A computer and a router ride in the lower tier of an outdoor robot's sensor tower, and need a common base. Positions in mm: x from the robot's centre line, y rearward from a fixed origin.

- Two rails of 20 mm slotted profile run fore and aft at x ±170; the part rests on them and takes M5 screws into their top slots.
- Tower posts stand on the rails; the free length between them is y -186 to 38.
- Computer: 128 x 102, 1.15 kg, centred at (-80, -15). M4 threads below at x -130 and -30, y -53 and 13.
- Router: 74 x 84, 0.13 kg, centred at (120, -40). M4 threads below at y -72 and -8.
- Bumps triple these weights.
- Low mass matters; open to the weather; two a year.

Both units are screwed from below and the rails are level, so a flat plate does the job and needs no bending. It is laser-cut from 3 mm 5052, 360 x 176 mm, and spans the full width over both rails. It sits between the posts with 36 mm free in front and 12 mm behind. Four M5 screws hold it, 8 mm from its front and rear edges.

Two windows, one ahead of the computer and one mostly between the units, take out about 0.16 kg of 0.5 kg. The larger leaves only two strips of 20 mm, so I check there. At three times the weights, the plate's own included, bending beside the window is about 1.9 N m. The computer sits nearer the rear strip, so I let that one carry it all: on 20 x 3 mm that is 64 MPa, well below the 190 MPa or so at which 5052-H32 yields.

The computer stands 10 mm over the rear edge, but all four of its screws are on the plate.

The model, in build123d:

```python
"""Computer tray."""

from build123d import *

LID_Z = 500
PROFILE = 20
HALF = PROFILE / 2
RAIL_X = 170
RAIL_TOP = LID_Z + PROFILE
PLATE = 3
COMPUTER_TRAY_Y = (-150, 26)
TRAY_SCREW_IN = 8
COMPUTER_TRAY_WINDOWS = ((-145, -15, -130, -80), (5, 105, -130, 6))
COMPUTER_AT = (-80, -15)
CLEAR = {3: 3.4, 4: 4.5, 5: 5.5, 6: 6.6, 8: 9}
HANGING = (Align.CENTER, Align.CENTER, Align.MAX)


def on(place, points, z=0):
    return [place * Pos(x, y, z) for x, y in points]


def at(points, z=0):
    return on(Pos(), points, z)


def grid(xs, ys):
    return [(x, y) for x in xs for y in ys]


def both(size):
    return (-size, size)


ROUTER = (74, 84, 25)
ROUTER_AT = Pos(120, -40, RAIL_TOP + PLATE) * Rot(0, 0, 180)
COMPUTER_PLACE = Pos(*COMPUTER_AT, RAIL_TOP + PLATE)


def base_holes(size):
    """The M4 holes in a unit's underside."""
    return grid([0], both(size[1] / 2 - 10))


COMPUTER_HOLES = grid(both(50), [-38, 28])


def holes(places, d, depth):
    with Locations(*places):
        Cylinder(d / 2, depth, align=HANGING, mode=Mode.SUBTRACT)


def windows(place, boxes, radius, depth):
    """Round-cornered openings (x0, x1, y0, y1), cut from place along its z."""
    for x0, x1, y0, y1 in boxes:
        with BuildSketch(place * Pos((x0 + x1) / 2, (y0 + y1) / 2)) as opening:
            RectangleRounded(x1 - x0, y1 - y0, radius)
        extrude(opening.sketch, depth, mode=Mode.SUBTRACT)


def plate(x0, x1, y0, y1, t, radius=3):
    with BuildSketch(Pos((x0 + x1) / 2, (y0 + y1) / 2)) as sketch:
        RectangleRounded(x1 - x0, y1 - y0, radius)
    extrude(sketch.sketch, t)


def tray_screws(span):
    return grid(both(RAIL_X), (span[0] + TRAY_SCREW_IN, span[1] - TRAY_SCREW_IN))


COMPUTER_TRAY_SCREWS = on(COMPUTER_PLACE, COMPUTER_HOLES) + on(ROUTER_AT, base_holes(ROUTER))

with BuildPart() as part:
    plate(*both(RAIL_X + HALF), *COMPUTER_TRAY_Y, PLATE)
    windows(Pos(), COMPUTER_TRAY_WINDOWS, 8, PLATE)
    holes(at(tray_screws(COMPUTER_TRAY_Y), PLATE), CLEAR[5], PLATE)
    holes([Pos(0, 0, -RAIL_TOP) * screw for screw in COMPUTER_TRAY_SCREWS], CLEAR[4], PLATE)

result = part.part
```
